The reel's gear housing hangs partly below its round frame, and that part is open toward the palm side. We need something to close it, keeping grease in and spray out, and letting out any water that gets in.

Datum is the crank axis; the spool axis lies 26.5 mm away. The housing's rim is 27 mm in outside radius and 24.5 mm inside, flush with the frame's end face. The frame has a rebate for the closure, 1.3 mm deep, outside a radius of 32.6 mm about the spool axis. Threads for M1.6 countersunk screws lie at radius 25 mm: one directly away from the spool axis, and one 65° to either side. In use, straight down is 50° counterclockwise from the first screw, seen from outside.

No load but handling. Salt spray. 1,500 a year.

A flat plate is enough: it lies on the housing's rim, and its inner edge reaches into the rebate. I cut it by laser from 1.2 mm 5052-H32 sheet, which bears salt well, then tumble and anodise it black. At 1.2 mm it leaves 0.1 mm to the floor of the rebate.

The outline is a crescent: radius 27 mm outside, to match the housing, and 32.8 mm about the spool axis inside, which leaves 0.2 mm to the wall of the rebate. So it laps onto the frame, and spray meets a step, not a straight gap. The two sharp corners are rounded to 0.6 mm.

Three 1.8 mm holes are countersunk to 3.1 mm. An M1.6 head is 3 mm across, but its cone is sized to reach 3.6 mm, so the heads stand up to 0.25 mm proud. Nothing moves past them, and a 3.6 mm countersink would leave only 0.2 mm to the plate's edge. A 1.5 mm drain sits against the housing's inner wall, 6° from the lowest point.

The model, in CadQuery:

```python
"""Gear cover.

The origin is on the spool axis; the crank axis, the brief's datum, is at y = -26.5.
z = 0 lies on the housing's rim, and +z points outward.
"""

from math import cos, radians, sin
import cadquery as cq

CENTRES = 26.5
HOUSING_R = 27
GEAR_ROOM_R = 24.5
COVER_T, COVER_SCREW_R, COVER_SCREW_ANGLES = 1.2, 25, (205, 270, 335)
LAP_R = 32.6
DRAIN_D = 1.5
DRAIN_ANGLE = 314
CRANK = (0, -CENTRES)


def polar(r, angle, centre=(0, 0)):
    return centre[0] + r * cos(radians(angle)), centre[1] + r * sin(radians(angle))


COVER_SCREWS = [polar(COVER_SCREW_R, a, CRANK) for a in COVER_SCREW_ANGLES]

lap = cq.Workplane("XY").circle(LAP_R + 0.2).extrude(COVER_T)

result = (
    cq.Workplane("XY")
    .moveTo(*CRANK)
    .circle(HOUSING_R)
    .extrude(COVER_T)
    .cut(lap)
    .edges("|Z")
    .edges(">Y")
    .fillet(0.6)
    .faces(">Z")
    .workplane(origin=(0, 0, COVER_T))
    .pushPoints(COVER_SCREWS)
    .cskHole(1.8, 3.1, 90)
    .pushPoints([polar(GEAR_ROOM_R - DRAIN_D / 2, DRAIN_ANGLE, CRANK)])
    .hole(DRAIN_D)
)
```
